This is the core of a cultivator's hitch, one a machine and 150 a year. Distances run rearward from the axis of the drawbar pin.

Two 20 mm jaws hold the pin, one above and one below, with 90 mm between them. They run back to 230 mm and are joined to your piece for good. Keep the first 100 mm behind the pin free for the tractor's drawbar. Two side plates, 90 mm apart, start at 235 mm and run back along the tongue's pole, whose end is at 610 mm. Your piece goes between them and must come off for repair; the plates will be drilled to suit it.

The pull is 50 kN, with about 2 kN of weight on the pin. It jerks, and it is never clean.

Jaws above and below and plates at both sides, all 90 mm apart, ask for a square block. I saw it from 90 mm square S355 bar, so all four faces fit as they come.

It runs from 110 mm to 520 mm behind the pin, 410 mm in all. That clears the drawbar and leaves the jaws 120 mm of overlap for their welds. The solid bar draws heat quickly, so it is preheated before welding.

Three M16 bolts cross it, one at 280 mm and two at 470 mm, set 20 mm above and below the middle. The 190 mm between them resists the weight on the pin. In double shear at the thread they see 50,000 / (6 x 157) = 53 MPa. The bar's weakest section, through the two holes, is at 10 MPa, so strength does not call for a solid. Clamping does: a box tube would fold under the bolts unless it had sleeves. The holes are 16.5 mm, drilled in a jig.

The model, in OpenSCAD:

```openscad
/*
Clevis body.

z runs rearward from the bar's front end, 110 mm behind the drawbar pin's axis; x is vertical, and the bolts lie along y.
The lengthwise places in the constants are the machine's own, in which the pin's axis is at -3370.
*/

$fn = 96;

POLE = [160, 90, 8];
CLEVIS_BOLTS = [[-2900, -20], [-2900, 20], [-3090, 0]];
CLEVIS_REAR = -2850;
CLEVIS_FRONT = -3260;

eps = 0.01;

difference() {
    translate([-POLE[1] / 2, -POLE[1] / 2, 0])
        cube([POLE[1], POLE[1], CLEVIS_REAR - CLEVIS_FRONT]);

    for (bolt = CLEVIS_BOLTS)
        translate([bolt[1], 0, bolt[0] - CLEVIS_FRONT])
            rotate([90, 0, 0])
                cylinder(d = 16.5, h = POLE[1] + 2 * eps, center = true);
}
```
